In large pipes a crawler's signal receiver has to stand higher, and this removable extension lifts it. Heights are above the top of the drawbar, a bar 22 mm deep with a vertical 10.1 mm through bore and a clamp screw from the side at mid-depth. The receiver sits on a 10 mm rod, 144 mm long, whose top shoulder must be adjustable by hand from 177 to 242.

The rod has a groove 4.2 mm wide and 1.5 mm deep on one side, 69 mm long, centred 103 mm below the shoulder, meant to limit the travel. Fully raised, the receiver's middle is at 264 and may catch a weld bead with 100 N. It is wet in there, and 60 are needed a year.

A knock of 100 N at 264 bends the foot, which can be no thicker than the drawbar's bore: 26.4 N m on a 10 mm spigot is 269 MPa. Annealed 304 yields at about 210, so I take 42CrMo4 and nickel-plate it against the wet.

It is a turned tube, 147 mm tall, above a 38 mm spigot. The bore is 10.1 mm and 115 deep, so its floor at 32 lies just under the rod's end at the lowest setting, 33. At the highest, 49 mm of rod is still held.

The body is 14 mm thick, where the stress has dropped to about 118 MPa. The top 47 mm swells to 18 mm, which gives the two M4 screws nearly 4 mm of thread. One, at 139, clamps the rod. The other, at 107, runs in the groove and stops the travel at both ends.

The part in build123d (millimetres):

```python
"""Mast socket."""

from build123d import *

X, Y, Z = Vector(1, 0, 0), Vector(0, 1, 0), Vector(0, 0, 1)
DOWN = (Align.CENTER, Align.CENTER, Align.MAX)
CENTRE_HOLE = (2.3, 2)  # 60 degrees, for the tailstock
ROD_D = 10
SOCKET_SPIGOT, SOCKET_D, SOCKET_HEAD, SOCKET_L, SOCKET_BORE = 38, 14, (18, 47), 147, (10.1, 115)
MAST_CLAMP_AT = 139
MAST_LIMIT_AT = 107


def spot(point, way=Z, across=None):
    """A place whose z points along way, and whose x along across."""
    return Plane(origin=point, z_dir=way, x_dir=across).location


def half_section(*points):
    """The profile of a round piece about z, from (diameter, z) corners."""
    with BuildSketch(Plane.XZ) as profile:
        with BuildLine():
            Polyline(*[(d / 2, z) for d, z in points], close=True)
        make_face()
    return profile.sketch


(head, head_l), (bore, depth), spigot = SOCKET_HEAD, SOCKET_BORE, ROD_D
with BuildPart() as socket:
    revolve(half_section(
        (0, CENTRE_HOLE[1] - SOCKET_SPIGOT), (CENTRE_HOLE[0], -SOCKET_SPIGOT), (spigot - 2, -SOCKET_SPIGOT), (spigot, 1 - SOCKET_SPIGOT), (spigot, 0), (SOCKET_D, 0), (SOCKET_D, SOCKET_L - head_l - 2), (head, SOCKET_L - head_l), (head, SOCKET_L - 1), (head - 2, SOCKET_L),
        (bore, SOCKET_L), (bore, SOCKET_L - depth), (0, SOCKET_L - depth - 1.8)), Axis.Z)
    with Locations(spot((0, 0, MAST_CLAMP_AT), X), spot((0, 0, MAST_LIMIT_AT), -Y)):
        Cylinder(2, head, align=DOWN, mode=Mode.SUBTRACT)  # M4

result = socket.part
```
